The elbow of a wafer robot's arm turns through 244° under splashes of water, slurry and cleaners, and needs a housing on the lower link for its bearings and seal; 400 a year. From the link's top face, the link has a 60 mm bore, a recess 64 mm wide and 1.2 mm deep round it for a 1.5 mm O-ring, six M4 threads on a 71 mm circle and a rounded end 85 mm wide. Two bearings of 40 × 52 × 7 mm have their lower faces at -18.5 and +2.5 mm, with a 14 mm spacer between their inner rings, and a 45 × 52 × 4 mm shaft seal sits at +11.5 mm; the upper link's underside turns at +14.5 mm with a 59 mm hole in its 2 mm floor, and 1 kg on the hand hangs up to 457 mm from the elbow.

Both bearings must share one axis, so both seats are in one piece and are cut in one chucking together with the spigot, the far seat with a recessing tool. The collar is turned from 304 hollow bar and polished, as it stands in the splashes.

The hand's load tilts the elbow with 9.81 × 0.457 = 4.5 N m, besides the arm's own weight. Over the 21 mm between the bearings that makes 4.5 / 0.021 = 214 N on each.

- Seats: 51.99 mm, a light press on the outer rings. The shoulder between them is 14 mm long like the inner spacer, and matching the two sets the preload.
- Spigot: 59.96 mm, which centres the elbow in the link's bore.
- Flange: 84 mm across, just inside the link's end. It covers the O-ring and ends 1 mm below the upper link.
- Lip: 58 mm across, rising 1.5 mm into the upper link's 59 mm hole. Water in the gap has to climb it before it meets the seal.
- Screw heads: sunk 6 mm, as the upper link passes so close.

The part in build123d (millimetres):

```python
"""Elbow collar. Houses the elbow's two bearings and its seal; z = 0 is its seat on the link."""

import math
from build123d import *

CLEARANCE = {2: 2.4, 2.5: 2.9, 3: 3.4, 4: 4.5, 5: 5.5, 6: 6.6}
COUNTERBORE = {3: 6.5, 4: 8, 5: 10, 6: 11}
PILOT_PLAY, LEAD_IN = 0.04, 0.5  # off each spigot; chamfer at the mouth of each seat
RING_PRESS = 0.012
COLLAR_SCREW_SUNK = 6
LOWER_TOP = 593.5
ELBOW_COLLAR_D, ELBOW_COLLAR_H = 84, 13.5
ELBOW_SEAT_D, ELBOW_COLLAR_PCD, ELBOW_BEARING, ELBOW_BEARING_Z, ELBOW_SPAN = 60, 71, (40, 52, 7), 575, 21
ELBOW_LIP_H = 2.5
UP = (0, 0, 1)
DOWN = (0, 0, -1)
HANG = (Align.CENTER, Align.CENTER, Align.MAX)
CUT = Mode.SUBTRACT


def polar(radius, angle, centre=(0, 0)):
    return centre[0] + radius * math.cos(math.radians(angle)), centre[1] + radius * math.sin(math.radians(angle))


def bolt_circle(pcd, count, start=0, centre=(0, 0)):
    return [polar(pcd / 2, start + k * 360 / count, centre) for k in range(count)]


def seat(point, way):
    """A place on a face, with its z pointing out of the metal."""
    return Location(Plane(origin=point, z_dir=way))


def on(points, z, way=UP):
    return [seat((x, y, z), way) for x, y in points]


ELBOW_COLLAR_HOLES = bolt_circle(ELBOW_COLLAR_PCD, 6)


def turned(profile, mode=Mode.ADD):
    """Revolves (diameter, z) corners about Z."""
    with BuildSketch(Plane.XZ) as section:
        Polygon(*[(d / 2, z) for d, z in profile], align=None)
    revolve(section.sketch, Axis.Z, mode=mode)


def drill(seats, d, depth, point=False):
    with Locations(*seats):
        Cylinder(d / 2, depth, align=HANG, mode=CUT)
        if point:
            with Locations((0, 0, -depth)):
                Cone(0, d / 2, 0.3 * d, align=HANG, mode=CUT)


def counterbore(seats, thread, sunk, depth):
    drill(seats, COUNTERBORE[thread], sunk)
    drill(seats, CLEARANCE[thread], depth)


def lead_in(d, z, way=UP, at=((0, 0),)):
    with Locations(*on(at, z, way)):
        Cone(d / 2, d / 2 + LEAD_IN, LEAD_IN, align=HANG, mode=CUT)


bore, width = ELBOW_BEARING[1] - RING_PRESS, ELBOW_BEARING[2]
foot, top, spigot = ELBOW_BEARING_Z - LOWER_TOP, ELBOW_COLLAR_H, ELBOW_SEAT_D - PILOT_PLAY
with BuildPart() as collar:
    turned([(bore, foot), (spigot - 1, foot), (spigot, foot + 1), (spigot, 0), (ELBOW_COLLAR_D, 0), (ELBOW_COLLAR_D, top - 0.5), (ELBOW_COLLAR_D - 1, top),
            (ELBOW_SEAT_D - 2, top), (ELBOW_SEAT_D - 2, top + ELBOW_LIP_H), (bore, top + ELBOW_LIP_H), (bore, foot + ELBOW_SPAN),
            (bore - 3, foot + ELBOW_SPAN), (bore - 3, foot + width), (bore, foot + width)])
    lead_in(bore, foot, DOWN)
    lead_in(bore, top + ELBOW_LIP_H)
    counterbore(on(ELBOW_COLLAR_HOLES, top), 4, COLLAR_SCREW_SUNK, top)

result = collar.part
```
